Carrying a robot's front caster arm down to a low pivot is the job of this piece. From the pivot axis, with distances ahead and up: two flanged bushes, 24 mm outside and 12 mm long, enter from either face at the origin; a 12 mm pin for the coil-over sits 58 ahead and 2 below; and a 25 × 45 mm tube meets a vertical face 116 ahead, centred 99.5 up. The pivot is 96 mm above the floor, and 50 mm must stay clear. A tyre runs 37 mm outboard of the piece's inner face, and bush flange and washer need 8 mm of that. At the stop, the caster pushes up with an estimated 3 kN; with its wheel swung outward, that acts 213 ahead and 100 outboard of the piece's mid-plane. The shop makes 20 a year.

The sideways offset decides the thickness. It bends the upright out of its plane with 3 kN × 100 mm = 300 N m. On a section 42 mm deep and 25.4 mm thick that is 66 MPa; 10 mm plate would see 429 MPa, far past S235's yield. The load also stands 118 mm ahead of the upright's middle: 3 kN × 118 mm = 354 N m in the plate's own plane adds 47 MPa, and the direct pull 3 MPa. The upright's front outboard corner so sees 116 MPa, about half of yield. The same 25.4 mm seats both 12 mm bushes and still clears the tyre.

Plasma cutting gives the whole profile from one plate, so the bend from upright to foot has no weld in it. The front edge is straight for about 60 mm, which takes the tube's full height of 45 mm. The foot is 40 mm high, with 8 mm of steel round the bush bore, and its underside is 76 mm above the floor.

Both bores go right through, with chamfered mouths. They are drilled and reamed after the tube is welded on, so heat cannot pull them out of line.

The part in CadQuery (millimetres):

```python
"""Knee. x runs rearward, so ahead is -x, and y runs up from the floor; the pivot axis lies at FRONT_PIVOT, not at the origin. z runs through the plate's thickness."""

import cadquery as cq

SLAB = 25.4
FRONT_PIVOT = (-142, 96)
SHOCK_LOW = (-200, 94)
KNEE_Y = -258
KNEE = [(KNEE_Y, 221, 2), (KNEE_Y, 152, 30), (-218, 76, 16), (-122, 76, 19), (-122, 116, 19), (-190, 116, 20), (-216, 160, 40), (-216, 221, 20)]
BUSH_SEAT = 24
PIN_SEAT = 12
LEAD_IN = 0.5

knee = (
    cq.Workplane("XY")
    .polyline([(x, y) for x, y, r in KNEE])
    .close()
    .extrude(SLAB)
    .faces(">Z")
    .workplane(origin=(0, 0, SLAB))
    .pushPoints([FRONT_PIVOT])
    .hole(BUSH_SEAT)
    .pushPoints([SHOCK_LOW])
    .hole(PIN_SEAT)
    .edges("%CIRCLE")
    .chamfer(LEAD_IN)
)

for x, y, r in KNEE:
    corner = cq.selectors.NearestToPointSelector((x, y, SLAB / 2))
    knee = knee.edges("|Z").edges(corner).fillet(r)

result = knee
```
